- Lower plate of a floating instrument table. It rests on four springs, and sensors and stop rods hang from it.
- Sizes in mm from the centre, x right, y rearward. Fixed panels enclose 395.4x495.4; the table sways 1 each way.
- Spring seats, Ø42, press up with 448 N each at (±143,±205). They must slide 2 every way, then be clamped with M5 from above before the top plate goes on. The springs need all the length they can get.
- Stop rods below, M5: (±183,±170).
- Top plate above: M5 threads at (±95,±230), (±178,±115), and (30,-105) every 90°; Ø4 dowels at (±180,0); recesses Ø20, 5.5 deep, over the spring seats for their clamp screws.
- Every 90° about the centre: upright sensor 45x45 at (89,-145), M3 threads ±17,±17 from its middle; lying sensor 29.9x45 at (-14.55,-145), M3 threads ±10,±12.
- Height magnets, Ø6: (143,-168), (106,205), (-143,168), (-106,-205).
- Indoor laboratory; 200 a year.

The springs' seats decide this plate. They have to be reached from above after the table is centred, so the carrier is a separate 8 mm plate with the top laid over it later.

Each seat lies in a 46 mm pocket with a 9 mm hole for its M5 screw, which gives the 2 mm of slide on both. The pocket is 5 mm deep, and the spring gains that length. The 3 mm web left above it is backed by the top plate, all round a 20 mm recess for the screw's head and washer.

Sensors stand in channels 1 mm deep and 45.1 mm wide, so they sit square to their axes. The channels run 7 mm past each end of the sensor to clear the cutter's corner radius. M3 heads sink 3.2 mm and rod screws are countersunk. The seats' M5 button heads, on 2 mm washers, stand 4.75 mm proud, inside the top plate's 5.5 mm recesses, so the top plate lies flat.

At 392 x 492 mm the plate clears the panels by 1.7 mm, more than its 1 mm of sway. Three windows take out about 0.9 kg.

It is milled from both sides of cast tooling plate, then conversion-coated.

The model, in build123d:

```python
"""Carrier, the right way up; x and y run from its centre, and z = 0 is the bench, 70 below its underside."""

from build123d import *

WIDTH, DEPTH, HEIGHT, EDGE_R = 400, 500, 90, 7
TOP_T = 12
BASE_T = 10
CARRIER_T = 8
FOOT_H = 3
CARRIER_INSET = 4
WINDOW, END_WINDOW, END_WINDOW_Y, WINDOW_R = 170, (150, 50), 205, 10
CARRIER_SINK = 3.2
FLOOR, CARRIER_TOP = FOOT_H + BASE_T, HEIGHT - TOP_T
CEILING = CARRIER_TOP - CARRIER_T
CARRIER = WIDTH - 2 * CARRIER_INSET, DEPTH - 2 * CARRIER_INSET, EDGE_R - CARRIER_INSET
TROUGH_R = 7
PIN_PRESS = 0.02
CHANNEL_DEPTH = 1
CHANNEL_PLAY = 0.1
DOWEL_D = 4
TOP_DOWEL_X = 180
STOP_AT = (183, 170)
LIFT_AT = (143, 205)
UPPER_D = 42
UPPER_SINK = 5
SEAT_SHIFT = 2
PCB_T = 1.6
HALL_MAGNET_D, HALL_MAGNET_L, HALL_MAGNET_Y, HALL_Z = 6, 15, 37, 64.5
UNIT_L = CEILING - FLOOR + 2 * CHANNEL_DEPTH
UNIT_Y = -145
UPRIGHT_X = 89
CUP_FLOOR = 7
MAGNET_H = 10
POLE_H = 5
BOBBIN_END = 2
COIL_L = 12
SENSOR_W = 45
SENSOR_PITCH = 34
FLANK_PITCH = (20, 24)
ANGLE_FOOT = 30
ANGLE_W = 40
MAGNET_SLIDE = 11  # only for ANGLE_CHANNEL, which is cut in the base plate and not here
CUP_H = CUP_FLOOR + MAGNET_H + POLE_H
COIL_Z = CUP_H - POLE_H / 2 - COIL_L / 2
SENSOR_Z = COIL_Z + COIL_L + BOBBIN_END + PCB_T
SENSOR_L = UNIT_L - SENSOR_Z
UPRIGHT_CHANNEL, LYING_CHANNEL, ANGLE_CHANNEL = [
    (length + 2 * TROUGH_R, width + CHANNEL_PLAY, TROUGH_R) for length, width in ((SENSOR_W, SENSOR_W), (SENSOR_L, SENSOR_W), (ANGLE_FOOT + MAGNET_SLIDE, ANGLE_W))]
CLEAR = {2.5: 2.9, 3: 3.4, 4: 4.5, 5: 5.5, 6: 6.6}
COUNTERBORE = {3: 6.5, 4: 8, 5: 10, 6: 11}
COUNTERSINK = 2.24


def each(outer, *inner):
    """Every inner place within every outer place."""
    return [a * b for a in outer for b in inner]


def four(x, y):
    return [Pos(x, -y), Pos(x, y), Pos(-x, y), Pos(-x, -y)]


FLIP = Rot(180, 0, 0)
SIDES = [Rot(0, 0, 90 * k) for k in range(4)]
ENDS = SIDES[::2]
LIFTS = [at * side for at, side in zip(four(*LIFT_AT), SIDES)]
STOPS = four(*STOP_AT)
END_WINDOWS = each(ENDS, Pos(0, END_WINDOW_Y))
TOP_SCREWS = four(95, 230) + four(178, 115) + each(SIDES, Pos(30, -105))
TOP_DOWELS = each(ENDS, Pos(TOP_DOWEL_X, 0))
HALL_MAGNETS = each(LIFTS, Pos(0, HALL_MAGNET_Y))
UPRIGHT = each(SIDES, Pos(UPRIGHT_X, UNIT_Y))
SENSOR_HOLES = four(SENSOR_PITCH / 2, SENSOR_PITCH / 2)
FLANK_HOLES = four(FLANK_PITCH[0] / 2, FLANK_PITCH[1] / 2)
LYING_SEATS = each(SIDES, Pos((SENSOR_L - UNIT_L) / 2, UNIT_Y))
SENSOR_SCREWS = each(UPRIGHT, *SENSOR_HOLES) + each(LYING_SEATS, *FLANK_HOLES)


def boss(d, z0, z1, mode=Mode.ADD):
    with Locations((0, 0, (z0 + z1) / 2)):
        Cylinder(d / 2, abs(z1 - z0), mode=mode)


def bore(d, z0, z1):
    boss(d, z0, z1, Mode.SUBTRACT)


def channels(z, *kinds):
    """The room of shallow channels from z up, each kind as (places, size)."""
    with BuildPart() as p:
        with BuildSketch(Plane.XY.offset(z)):
            for places, size in kinds:
                with Locations(places):
                    RectangleRounded(*size)
        extrude(amount=CHANNEL_DEPTH)
    return p.part


with BuildPart() as p:
    with BuildSketch(Plane.XY.offset(CEILING)):
        RectangleRounded(*CARRIER)
        RectangleRounded(WINDOW, WINDOW, WINDOW_R, mode=Mode.SUBTRACT)
        with Locations(END_WINDOWS):
            RectangleRounded(*END_WINDOW, WINDOW_R, mode=Mode.SUBTRACT)
    extrude(amount=CARRIER_T)
    add(channels(CEILING, (UPRIGHT, UPRIGHT_CHANNEL), (LYING_SEATS, LYING_CHANNEL)), mode=Mode.SUBTRACT)
    with Locations(LIFTS):
        bore(UPPER_D + 2 * SEAT_SHIFT, CEILING, CEILING + UPPER_SINK)
        bore(5 + 2 * SEAT_SHIFT, CEILING, CARRIER_TOP)
    with Locations(HALL_MAGNETS):
        bore(HALL_MAGNET_D + 0.1, CEILING, HALL_Z + HALL_MAGNET_L / 2)
    with Locations(TOP_DOWELS):
        bore(DOWEL_D - PIN_PRESS, CEILING, CARRIER_TOP)
    with Locations(each(STOPS, Pos(Z=CARRIER_TOP))):
        CounterSinkHole(CLEAR[5] / 2, COUNTERSINK * 5 / 2, counter_sink_angle=90)
    for d, places in (5, each(TOP_SCREWS, Pos(Z=CEILING) * FLIP)), (3, each(SENSOR_SCREWS, Pos(Z=CARRIER_TOP))):
        with Locations(places):
            CounterBoreHole(CLEAR[d] / 2, COUNTERBORE[d] / 2, CARRIER_SINK)

result = p.part
```
